Outer shell of a pool-cleaning robot. Datum: floor, midway between the axles; x sideways, y rearward, z up; mm.
- Chassis: four 3.9 screws at (±141, -108, 184) and (±100, 117, 228).
- Wheels: 204 across, axles y ±135, z 102, inner faces x ±165. Cover the belts, which run forward from the rear axle at x ±148 to 157.
- Canister: drops in at x ±110, y -130 to 96. Its soft seal needs a level seat at z 199.
- Lid: edge rises from z 180 in front to 246 behind. Hinge screws (±70, 156 and 176, 232); latch hooks pull up at y -164, z 184.
- Grip: screws (±62, -210.5, 153); 200 N forward.
- Roller opening: x ±141, up to z 141, lined by the chassis's 3 mm hood.
- Outlet flange: radius 45, axis 25° up to the rear from (0, 3.6, 75), ending 230 along it.
- Cable elbow, 18 across: (-54, -186).
- Sun, chlorine, trapped air must escape.
- 30,000 a year.

Sun and pool water point to ASA, and the volume pays for one deep mould with 3 mm walls. Belt guards and outlet cowl are part of the shell, which saves pieces and joints. The guards' outer faces are 2.4 mm thick and stay at least 1.6 mm inside the wheels' inner faces.

The lid's edge slopes but the canister's seal needs a level seat. The deck is therefore raised to z 199 in front of the canister and sunk to it behind.

Two upright lugs stand inside the grip's ends and take the 200 N, so the grip's screws only hold it down. The front edge of the latch's slot is a ramp 30° from upright, which pushes the hooks aside as the lid shuts. The chassis screws sit in cups under the lid, out of sight. Five 3 mm holes in the rear deck let the air out.

CAD program (build123d, mm):

```python
"""Body."""

import functools
import math
from build123d import *

WALL = 3.0
DRAFT, LEAST_DRAFT = 1.0, 0.6
SEAM_GAP = 0.8
BIG_PILOT = 3.1
BIG_CLEAR = 4.8
SMALL_PILOT = 2.3
SMALL_BOSS = 6.4
VENT_D = 3
WHEEL_D = 204
WHEELBASE = 270
FRONT = (-WHEELBASE / 2, WHEEL_D / 2)
MODULE = 2
FIRST_MESH_PLAY = 0.25
RING_TEETH = 90
PINION_TEETH = 20
GEAR_TEETH = 44
DRIVE_TEETH = 27
SHAFT_ANGLE = -13
MOTOR_Z = 75
BODY_ROWS = [
    (80, [(0, -234), (62, -233), (112, -227), (144, -215), (157, -172), (160, -90), (157, 0), (151, 80), (146, 145), (136, 190), (92, 208), (0, 212)]),
    (115, [(0, -233.5), (62, -232.5), (112, -226), (143.5, -213), (156.6, -171), (159.5, -90), (156.3, 0), (150.3, 80), (145.3, 145), (135.3, 189), (92, 207.3), (0, 211.3)]),
    (145, [(0, -232), (62, -231), (112, -223), (143, -206), (156.2, -169), (159, -90), (155.7, 0), (149.7, 80), (144.7, 145), (134.5, 188), (91.5, 206.5), (0, 210.5)]),
    (165, [(0, -226), (62, -225), (111, -217), (142, -198), (155.8, -166), (158.6, -90), (155.2, 0), (149.2, 80), (144.2, 144), (133.5, 186), (91, 205), (0, 209)]),
    (182, [(0, -215), (62, -214), (109, -208), (140, -190), (155.4, -162), (158.2, -90), (154.8, 0), (148.8, 80), (143.6, 143), (132, 183), (90, 202), (0, 206)]),
    (212, [(0, -190), (62, -189), (105, -186), (136, -174), (153.5, -152), (157.4, -90), (154, 0), (148, 80), (141.5, 140), (128, 176), (88, 194), (0, 199)]),
    (252, [(0, -156), (62, -155), (100, -153), (130, -148), (150, -134), (156, -86), (152.5, 0), (146, 78), (137, 134), (121, 166), (84, 182), (0, 188)])]
DECK_Z = 246
SEAM = [(-250, 177), (-214, 180, 200), (-165, 189, 200), (-94, 201, 10), (-78, 216, 16), (30, 237, 600), (132, DECK_Z, 200), (260, DECK_Z)]
COWL_Z, TAIL_Z = 88, 160
SKIRT = [(-260, COWL_Z), (-166, COWL_Z), (-162, 128, 10), (-44, 128, 10), (-40, 38, 8), (30, 39, 150), (60, 47, 12), (65.5, 172, 66), (180, 172, 20), (194, TAIL_Z, 8), (260, TAIL_Z)]
FENDER_ROWS = [
    (84, [(200, 140), (197, 172), (184, 203), (150, 222), (110, 226), (60, 204), (0, 162), (-70, 122)]),
    (112, [(216, 140), (212, 172), (196, 204), (155, 224), (110, 226), (60, 202), (0, 160), (-70, 121)]),
    (138, [(215, 140), (211, 170), (194, 201), (154, 221), (110, 221), (60, 196), (0, 154), (-70, 118)]),
    (154, [(207, 140), (203, 167), (187, 195), (151, 213), (110, 212), (60, 187), (0, 147), (-70, 114)]),
    (166, [(194, 140), (191, 162), (177, 184), (147, 199), (110, 197), (60, 174), (0, 137), (-70, 108)])]
FENDER_X = 163.4
TAIL_RECESS, TAIL_RECESS_Z = [(-54, 210), (-17, 194, 30), (17, 194, 30), (54, 210), (54, 240), (-54, 240)], 172  # the outlet reaches no further back than the tyres
ARCH_AT, ARCH_R, ARCH_TALL = (-134, 86), 93, 1.1
SCOOP_ROWS = [(186, 162, -26, 5, 10), (200, 162, -24, 9, 32), (222, 162, -18, 14, 58), (252, 162, -6, 19, 84)]  # z, centre x and y, half axes
BAY_X, BAY_Z = 141, 141
OPENING = [(-BAY_X - 1, -10), (BAY_X + 1, -10), (BAY_X, COWL_Z, 200), (BAY_X - 4, BAY_Z, 38), (4 - BAY_X, BAY_Z, 38), (-BAY_X, COWL_Z, 200)]
GRIP = [(-70, 135), (70, 135), (94, 200), (-94, 200)]
GRIP_Y, GRIP_TOP, GRIP_SCREW, GRIP_LUG = -205, 179.5, (62, -210.5), (68, 173)  # a lug's inner side and top
POCKET_Z, POCKET_BACK = 153, [(-120, -260), (120, -260), (120, -160), (0, -172, 500), (-120, -160)]
SUMP = [(-54, -226), (54, -226), (54, -200, 3), (75, -200, 3), (75, -150), (-75, -150), (-75, -200, 3), (-54, -200, 3)]  # finger room down to the hood
ENTRY_AT = (-54, -186)
ENTRY_TAIL = 11
DECK_VENTS = [(0, 160), (108, 150), (-108, 150), (136, 110), (-136, 110)]
ARM_Y = -161.5
HOOK = 2.7
ARM_HALF = 25
ARM_SHOULDER = 200
HOOK_RAKE, HOOK_PLAY = 32, 0.9  # at 25.6 degrees a pull would pass through the latch's pivot, at y -140, z 232
RAMP_ANGLE, RAMP_LAND = 30, 0.9  # the lead-in of hooks and catch, from upright: the lid's arc brings the arm down ahead of the catch's edge
HINGE_X = 70
HINGE_W = 18
HINGE_SCREWS, HINGE_FLOOR, HINGE_FROM = (156, 176), 232, 132
LUG_T = 4.4
SIDE_X = 132.4
HOOD = [(-137, 0), (-139, 68, 40), (-165, 110, 60), (-204, 139.5, 40), (-260, 143)]
FRONT_POST, REAR_POST = (141, -108, 184), (100, 117, 228)
CAN_X = 110
CAN_FRONT = -130
CAN_BACK = 96
COLLAR_Z = 199
COLLAR_GAP = 1
COLLAR_WELL, COLLAR_PLINTH = (121.5, -150, 103, 12), (119.5, -138.5, -80, 16)  # half width, front, back, corner
PUMP_SLOPE = 25
GUIDE_TO = 230
OUTLET_R = 45
GRILLE_T = 3


def tan(degrees):
    return math.tan(math.radians(degrees))


def polar(r, degrees, about=(0, 0)):
    return about[0] + r * math.cos(math.radians(degrees)), about[1] + r * math.sin(math.radians(degrees))


def outline(corners, grow=0.0):
    """A closed outline through corners (u, v) or (u, v, radius), moved outward by grow."""
    p = [Vector(*c[:2]) for c in corners]
    hand = math.copysign(1, sum(a.X * b.Y - a.Y * b.X for a, b in zip(p, p[1:] + p[:1])))
    ends = []
    for k, c in enumerate(corners):
        a, b = (p[k] - p[k - 1]).normalized(), (p[(k + 1) % len(p)] - p[k]).normalized()
        out = (Vector(a.Y, -a.X) + Vector(b.Y, -b.X)) * (hand / (1 + a.dot(b)))
        tip, turn = p[k] + out * grow, math.atan2(a.cross(b).Z, a.dot(b))
        if len(c) > 2 and c[2]:
            r = max(c[2] + grow * math.copysign(1, turn * hand), 0.2)
            leg = r * math.tan(abs(turn) / 2)
            ends.append((tip - a * leg, tip + (b - a).normalized() * r * (1 / math.cos(turn / 2) - 1), tip + b * leg))
        else:
            ends.append((tip,))
    edges = []
    for here, there in zip(ends, ends[1:] + ends[:1]):
        if len(here) > 1:
            edges.append(Edge.make_three_point_arc(*here))
        if (there[0] - here[-1]).length > 1e-4:
            edges.append(Edge.make_line(here[-1], there[0]))
    return Wire(edges)


def oblong(u0, u1, v0, v1, r=0):
    return [(u0, v0, r), (u1, v0, r), (u1, v1, r), (u0, v1, r)]


def prism(corners, a, b, plane=Plane.XY, draft=0.0, grow=0.0):
    """The outline pulled from a to b along the plane's normal, narrowing by the draft."""
    foot = plane.offset(a) * outline(corners, grow)
    if not draft:
        return Solid.extrude(Face(foot), plane.z_dir * (b - a))
    return Solid.make_loft([foot, plane.offset(b) * outline(corners, grow - abs(b - a) * tan(draft))], ruled=True)


def across(corners, x0, x1, draft=0.0, grow=0.0):
    """A side profile (y, z) pulled along x."""
    return prism(corners, x0, x1, Plane.YZ, draft, grow)


def along(corners, y0, y1, draft=0.0, grow=0.0):
    """A front profile (x, z) pulled along y."""
    return prism(corners, -y0, -y1, Plane.XZ, draft, grow)


def rod(at, d, length, way=(0, 0, 1), draft=0.0):
    """A round pin or hole from at, narrowing by the draft."""
    plane = Plane(at, z_dir=way)
    if not draft:
        return Solid.make_cylinder(d / 2, length, plane)
    return Solid.make_cone(d / 2, d / 2 - length * tan(draft), length, plane)


def turned(profile):
    """A profile (r, z) revolved about z."""
    return Solid.revolve(Face(Plane.XZ * outline(profile)), 360, Axis.Z)


def both(*shapes):
    """Shapes of the left side with their images on the right."""
    return [s for shape in shapes for s in (shape, shape.mirror(Plane.YZ))]


def shifted(points, by):
    """The points of a closed counter-clockwise curve, moved outward."""
    p = [Vector(*q) for q in points]
    ways = [((p[k] - p[k - 1]).normalized() + (p[(k + 1) % len(p)] - p[k]).normalized()).normalized() for k in range(len(p))]
    return [q + Vector(w.Y, -w.X) * d for q, w, d in zip(p, ways, by if isinstance(by, list) else [by] * len(p))]


def closed_curve(points, z, spacing=None):
    p = [Vector(*q) for q in spacing or points]
    steps = [0]
    for a, b in zip(p, p[1:] + p[:1]):
        steps.append(steps[-1] + (b - a).length)
    return Wire([Edge.make_spline([Vector(*tuple(q)[:2], z) for q in points], periodic=True, parameters=steps)])


def whole(half):
    return half + [(-x, y) for x, y in half[-2:0:-1]]


def height(profile, u):
    """The height of a polyline at u."""
    a, b = next(((a, b) for a, b in zip(profile, profile[1:]) if u <= b[0]), profile[-2:])
    return a[1] + (b[1] - a[1]) * (u - a[0]) / (b[0] - a[0])


def pilot(at, length, way=(0, 0, -1), d=BIG_PILOT):
    """The hole for a thread-forming screw, from its mouth, with a lead-in."""
    r = d / 2 + 0.02
    return Plane(at, z_dir=way) * turned([(0, 0), (r + 0.4, 0), (r, 0.6), (r - length * tan(LEAST_DRAFT), length), (0, length)])


SHAFT = polar(MODULE * (RING_TEETH - PINION_TEETH) / 2, SHAFT_ANGLE, FRONT)
MOTOR = (SHAFT[0] + math.sqrt((MODULE * (GEAR_TEETH + DRIVE_TEETH) / 2 + FIRST_MESH_PLAY) ** 2 - (SHAFT[1] - MOTOR_Z) ** 2), MOTOR_Z)
PUMP = Plane((0, 0, 0), x_dir=(1, 0, 0), z_dir=(0, *polar(1, PUMP_SLOPE)))  # the jet's direction, drawn from the origin; its y points down
JET = Plane((0, *MOTOR), x_dir=PUMP.x_dir, z_dir=PUMP.z_dir)


@functools.cache
def flanks(wall=0.0):
    """The body's sides, nose and tail as one solid, further in where a wall leans."""
    wires = []
    for k, (z, half) in enumerate(BODY_ROWS):
        low, high = BODY_ROWS[max(k - 1, 0)], BODY_ROWS[min(k + 1, len(BODY_ROWS) - 1)]
        lean = [math.dist(a, b) / (high[0] - low[0]) for a, b in zip(whole(low[1]), whole(high[1]))]
        wires.append(closed_curve(shifted(whole(half), [-wall * math.hypot(1, s) for s in lean]), z, whole(BODY_ROWS[4][1])))
    return Solid.make_loft(wires)


def under(profile, lift=0.0, half=250):
    """All that lies below a side profile, moved out by lift."""
    return across(list(profile) + [(profile[-1][0], -80), (profile[0][0], -80)], -half, half, grow=lift)


def between_wheels(wall=0.0):
    """The left half of the room that the wheels leave to fender and arch."""
    face = FENDER_X - 0.8 * wall
    return along([(90 - wall, 0), (face, 0), (face - 250 * tan(LEAST_DRAFT), 250), (90 - wall, 250)], -250, 250)


@functools.cache
def fender(wall=0.0):
    """The left fender, which runs on as the belt guard."""
    wires, foot = [], 20 - wall
    for k, (x, points) in enumerate(FENDER_ROWS):
        before, after = FENDER_ROWS[max(k - 1, 0)], FENDER_ROWS[min(k + 1, len(FENDER_ROWS) - 1)]
        tail, point = (points[0][0] + 5, foot), (points[-1][0] - 5, foot)
        lean = [math.hypot(1, math.dist(a, b) / (after[0] - before[0])) for a, b in zip(before[1], after[1])]
        p = [Vector(x, q.X, q.Y) for q in shifted([tail, *points, point], [0, *(-wall * s for s in lean), 0])]
        p[0], p[-1] = Vector(x, p[1].Y + 5, foot), Vector(x, p[-2].Y - 5, foot)
        wires.append(Wire([Edge.make_spline(p[1:-1], parameters=[0, 30, 64, 108, 150, 206, 278, 358]), Edge.make_line(p[-2], p[-1]), Edge.make_line(p[-1], p[0]), Edge.make_line(p[0], p[1])]))
    return Solid.make_loft(wires) & between_wheels(wall)


def flare(wall=0.0, tall=1.0, end=170):
    """The flared guard round the left front wheel's gears."""
    rows = [(136, ARCH_R - 22 - 1.4 * wall), (158 + 0.4 * wall, ARCH_R - wall), (end, ARCH_R - wall + 0.4)]
    return Solid.make_loft([Wire([Plane((x, *ARCH_AT), (0, 0, -1), (1, 0, 0)) * Edge.make_ellipse(r * tall, r)]) for x, r in rows], ruled=True)


def arch(wall=0.0):
    return flare(wall, ARCH_TALL) & between_wheels(wall) & across([(-240, 70), (-96, 70), (-168, 183), (-240, 200)], 130, 170, grow=-wall)


def scoop(wall=0.0):
    """The finger scoop under the left side of the lid."""
    return Solid.make_loft([Wire([Plane((x, y, z - wall * (k == 0)), (0, 1, 0), (0, 0, 1)) * Edge.make_ellipse(b + 2.5 * wall, a + wall)]) for k, (z, x, y, a, b) in enumerate(SCOOP_ROWS)])


def pocket(wall=0.0):
    """The handle pocket behind the grip."""
    return along(GRIP, -255, -150, grow=wall) & prism(POCKET_BACK, POCKET_Z - wall, 199, draft=-DRAFT, grow=wall)


def sump(wall=0.0, draft=DRAFT):
    """The part of the pocket that has the roller's hood for its floor."""
    return prism(SUMP, POCKET_Z - wall, 105, draft=draft, grow=wall) & prism(POCKET_BACK, POCKET_Z - wall, 105, draft=draft, grow=wall)


def cowl_arch(r):
    return [(-r - 7, 70), (-r, -r, r - 0.5), (r, -r, r - 0.5), (r + 7, 70)]


def cowl(r, past=0.0):
    """The body's half of the outlet: an arch about the jet that opens downward."""
    return prism(cowl_arch(r), GUIDE_TO - 50, GUIDE_TO + GRILLE_T + past, JET)


def hinge_recess(wall=0.0):
    half = HINGE_W / 2 + LUG_T + 1.6
    return prism(oblong(HINGE_X - half, HINGE_X + half, HINGE_FROM, 240, 2), HINGE_FLOOR - wall, 260, draft=-DRAFT, grow=wall)


HOOK_Z = height(SEAM, ARM_Y - HOOK) - WALL - 2
ARM_END = HOOK_Z - 8
CATCH_Y, SLOT_HALF = ARM_Y - 0.5, ARM_HALF + 1.5


def catch(y):
    """The height of the hooks' face. It is raked, so that a pull on the lid draws the latch shut."""
    return HOOK_Z - (y - ARM_Y + HOOK) * tan(HOOK_RAKE)


def latch_slot():
    """The latch's way through the body. Its front edge is the ramp that rocks the hooks aside as the lid shuts."""
    foot = catch(CATCH_Y) + HOOK_PLAY + RAMP_LAND
    mouth = CATCH_Y - (ARM_SHOULDER - foot) * tan(RAMP_ANGLE)
    return across([(CATCH_Y, ARM_END), (ARM_Y + 10, ARM_END), (ARM_Y + 10, ARM_SHOULDER), (mouth, ARM_SHOULDER), (CATCH_Y, foot)], -SLOT_HALF, SLOT_HALF)


def collar(size, z0, z1, grow):
    half, front, back, corner = size
    return prism(oblong(-half, half, front, back, corner), z0, z1, draft=-DRAFT, grow=grow)


def body_room(wall=0.0):
    """The body as a solid, or the room inside it."""
    with BuildPart() as room:
        add(flanks(wall))
        add(prism(TAIL_RECESS, TAIL_RECESS_Z - wall, 260, draft=-DRAFT, grow=wall), mode=Mode.SUBTRACT)
        add(both(fender(wall)))
        add(both(arch(wall)))
        add(cowl(OUTLET_R + 3.3 - wall, wall * 8))
        add(both(scoop(wall), hinge_recess(wall)), mode=Mode.SUBTRACT)
        add(under(SEAM, -wall), mode=Mode.INTERSECT)
        # the level seat of the canister's seal: raised in front, sunk behind
        add(collar(COLLAR_PLINTH, COLLAR_Z + 1, 180, -wall))
        add([collar(COLLAR_WELL, COLLAR_Z - wall, 260, wall), pocket(wall)], mode=Mode.SUBTRACT)
        if not wall:
            add(under(SKIRT), mode=Mode.SUBTRACT)
    return room.part


def well_mouth(wall=0.0):
    """The canister's opening."""
    return prism(oblong(-CAN_X, CAN_X, CAN_FRONT, CAN_BACK, 10), COLLAR_Z - WALL - 1, COLLAR_Z + 1, draft=-DRAFT, grow=COLLAR_GAP - 0.2 + wall)


def grip_hollow(grow=0.0):
    return across([(-250, 130), (GRIP_Y + 1 - WALL, 130), (GRIP_Y - WALL, GRIP_TOP - WALL, 3), (-250, GRIP_TOP - 2.5 - WALL)], -120, 120, grow=grow)


def grip_lug():
    """Stands inside the grip's left end, and takes the robot's weight from its back wall."""
    x, top = GRIP_LUG
    angle = [(x, -226), (x + WALL, -226), (x + WALL, GRIP_Y - 2 * WALL - 0.6, 1), (95, GRIP_Y - 2 * WALL - 0.6), (95, GRIP_Y), (x, GRIP_Y)]
    return prism(angle, POCKET_Z - 1, top, draft=LEAST_DRAFT, grow=0.2) & grip_hollow(-0.05) & pocket(WALL / 2) & flanks(WALL + 0.6)


def cable_notch():
    x, r = ENTRY_AT[0], ENTRY_TAIL / 2 + 1
    return along([(x - r - 7, 105), (x + r + 2, 105), (x + r, POCKET_Z - WALL + 0.5, 5), (x - r - 5, POCKET_Z - WALL + 0.5, 5)], -176, -155)


def grip_window():
    """What the body's nose gives up to the grip, below the pocket's floor."""
    return along(GRIP, -255, -225)


def roller_bay(wall=0.0):
    profile = [*HOOD, (-260, 0)]
    if wall == WALL:
        room = across(profile, -SIDE_X, SIDE_X, grow=wall) + both(across(profile, SIDE_X, 160, DRAFT, wall))
    else:
        room = across(profile, -160, 160, grow=wall)
    return room & along(OPENING, -255, -120, grow=wall)


cups = [(s * x, y, z) for s in (1, -1) for x, y, z in (FRONT_POST, REAR_POST)]
hinge_bosses = [(s * HINGE_X, y) for s in (1, -1) for y in HINGE_SCREWS]
with BuildPart() as body:
    add(body_room())
    add(body_room(WALL), mode=Mode.SUBTRACT)
    add([along(OPENING, -250, -170, grow=WALL + 0.7), grip_window()], mode=Mode.SUBTRACT)
    # in the pocket: finger room, the cable's way in, and the grip's lugs
    add(sump(WALL) - [roller_bay(WALL + SEAM_GAP), cable_notch(), grip_window()])
    add(sump(), mode=Mode.SUBTRACT)
    add(both(grip_lug()))
    # under the lid: screw cups, hinge bosses, the canister's opening, vents, and the latch's slot and catch
    add([rod((*at,), 14.5, 30, draft=-2) & under(SEAM, -1) for at in cups])
    add([rod((x, y, HINGE_FLOOR - 10), SMALL_BOSS, 9, draft=-DRAFT) for x, y in hinge_bosses])
    add(across([*((y, catch(y) + HOOK_PLAY) for y in (ARM_Y - HOOK - 1.5, ARM_Y)), (ARM_Y, HOOK_Z + 3.5), (ARM_Y - HOOK - 1.5, HOOK_Z + 3.5)], -ARM_HALF, ARM_HALF))
    add([rod((x, y, z + WALL), 9.5, 30, draft=-2) for x, y, z in cups] + [pilot((x, y, HINGE_FLOOR), 8.5, d=SMALL_PILOT) for x, y in hinge_bosses], mode=Mode.SUBTRACT)
    add([rod((x, y, z - 1), BIG_CLEAR, 5) for x, y, z in cups] + [rod((x, y, DECK_Z - 7), VENT_D, 9) for x, y in DECK_VENTS], mode=Mode.SUBTRACT)
    add([well_mouth(), latch_slot()], mode=Mode.SUBTRACT)
    add(both(rod((*GRIP_SCREW, POCKET_Z - 5), BIG_CLEAR, 6)), mode=Mode.SUBTRACT)

result = body.part
```
